Between the shoulder of a ball screw and its lower bearing there is a 6 mm gap, and the whole force of a servo press has to cross it. Please design the piece that fills it.

The shoulder is flat, 25 across, and steps down to a 20 mm journal. The bearing's inner ring starts 6 mm above the shoulder; its face is 26 outside, and its bore edge is rounded by 0.6. Outside the inner ring a seal lies 0.5 mm behind that face. The fixed bearing cap surrounds the place with a 29 mm opening.

A lock nut above the bearings clamps the stack, so the piece turns with the screw at up to 750 rpm. The peak force is 12.6 kN. The bearings are greased and sealed. Quantity: 50 a year.

The gap sets the length at 6 mm; what matters is how true the two ends are. If they weren't parallel, the lock nut would pull the inner ring askew and bend the journal. So the collar is turned from C45 and both faces are ground.

The stress allows plain C45. On the screw's shoulder the collar bears between 20.05 and 25 mm, which is 175 mm²: 12,600 / 175 = 72 MPa. On the bearing it is much the same, 12,600 / 178 = 71 MPa.

The 28 mm outside covers the full face of the inner ring and still turns 0.5 mm clear of the cap. It reaches 1 mm over the seal, which lies far enough back not to rub. The bore is 0.05 mm over the journal, so the collar slides on by hand and seats by its faces.

The model, in CadQuery:

```python
"""Thrust collar."""

import cadquery as cq

JOURNAL_D = 20
SPACER_D = 28
SPACER_BORE = JOURNAL_D + 0.05
COLLAR_H = 6

result = (
    cq.Workplane("XY")
    .circle(SPACER_D / 2)
    .circle(SPACER_BORE / 2)
    .extrude(COLLAR_H)
)
```
